Rain and sawdust must stay out of a machine switch while its two buttons are pressed through a flexible cover. Datum: midway between the buttons, z = 0 on the box's front wall.

- Seat: a flat guide, 53 x 42 mm, at z = 7.8. A frame with its underside at z = 9.4 clamps the cover; it has openings of 24.2 x 36.2 mm at x = ±13.5.
- Two 2.9 mm screws pass through at (0, ±18.5).
- Green button, x = -13.5: 20 x 31 mm, top at z = 19.5, moves in 4 mm.
- Red button, x = 13.5: 20 x 31 mm up to z = 17.5, then tapering to 15 x 18 mm at z = 26; moves in 5.3 mm. A spring pushes it out; the cover must hold back its flange, 38.2 mm high, at z = 7.8.
- Both colours stay visible.
- It should add as little force as possible.
- IP54, outdoors; 50,000 a year.

One piece covers both buttons, so there is only one outer edge to seal. I compression mould it in clear silicone: the colours show through, and it stays flexible in frost and sun.

The rim is 2 mm thick and clamped to 1.6 mm, a squeeze of 20%. Its screw holes are 2.7 mm for 2.9 mm screws, so the rubber closes round them.

Each button has a pocket of 24 x 36 mm, which passes through the frame's opening. Pocket walls are 0.8 mm, thin enough to fold as the button goes in. They stand 1.2 mm from the button's sides and 1.7 mm from its ends, so the fold has somewhere to go. Over the red button the skin follows the taper up to its top, with 0.4 mm of play at the sides there. A bead 1.6 mm wide runs round the top of each pocket.

The pocket is 34.4 mm high inside, so the rim covers the red button's flange by 1.9 mm at each end and keeps it in.

The part in CadQuery (millimetres):

```python
"""Boot."""

import cadquery as cq

GUIDE_W, GUIDE_H, GUIDE_R, GUIDE_TOP = 53, 42, 7.5, 7.8
FRAME_SCREWS = [(0, -18.5), (0, 18.5)]
BUTTON_X = 13.5
BUTTON_W = 20
BUTTON_H = 31
BUTTON_R = 2.5
BUTTONS = [(-BUTTON_X, 0), (BUTTON_X, 0)]
START_TOP, STOP_KNEE, STOP_TOP, STOP_W, STOP_H = 19.5, 17.5, 26, 15, 18
POCKET_W, POCKET_H, POCKET_R, SKIN, BOOT_RIM, BEAD_W, BEAD_H = 24, 36, 5, 0.8, 2, 1.6, 0.8


def rounded(w, h, r):
    return cq.Sketch().rect(w, h).vertices().fillet(r)


def block(w, h, r, z0, z1, at=(0, 0)):
    """A rounded rectangle, extruded from z0 to z1."""
    return cq.Workplane("XY", origin=(*at, z0)).placeSketch(rounded(w, h, r)).extrude(z1 - z0)


def stop_cap(w, h, r, top_w, top_h, top, at=(0, 0)):
    """The cover's tapering nose over the red (stop) button: its outside or its hollow."""
    knee = rounded(w, h, r)
    face = rounded(top_w, top_h, r / 2).moved(cq.Location(cq.Vector(0, 0, top - STOP_KNEE)))
    return cq.Workplane("XY", origin=(*at, STOP_KNEE)).placeSketch(knee, face).loft(ruled=True)


shoulders = list(zip(BUTTONS, (START_TOP, STOP_KNEE)))
boot = block(GUIDE_W, GUIDE_H + 1, GUIDE_R, GUIDE_TOP, GUIDE_TOP + BOOT_RIM)  # rim, squeezed a fifth under the frame
for at, top in shoulders:  # each pocket ends in a rolled bead
    pocket = (
        block(POCKET_W, POCKET_H, POCKET_R, GUIDE_TOP, top + SKIN + BEAD_H, at)
        .cut(block(POCKET_W - 2 * BEAD_W, POCKET_H - 2 * BEAD_W, POCKET_R - BEAD_W, top + SKIN, STOP_TOP, at))
        .faces(">Z")
        .edges()
        .fillet(0.7)
    )
    boot = boot.union(pocket)

outer_cap, inner_cap = [
    stop_cap(BUTTON_W + 2 * over, BUTTON_H + 2.6 * over, BUTTON_R + over, STOP_W + 0.8 + 1.2 * over, STOP_H + 0.8 + over,
             STOP_TOP + over, BUTTONS[1])
    for over in (SKIN, 0)
]
boot = boot.union(outer_cap).cut(inner_cap)

for at, top in shoulders:
    boot = boot.cut(block(POCKET_W - 2 * SKIN, POCKET_H - 2 * SKIN, POCKET_R - SKIN, GUIDE_TOP, top, at))

screw_holes = (
    cq.Workplane("XY", origin=(0, 0, GUIDE_TOP))
    .pushPoints(FRAME_SCREWS)
    .circle(2.7 / 2)
    .extrude(BOOT_RIM)
)
result = boot.cut(screw_holes)
```
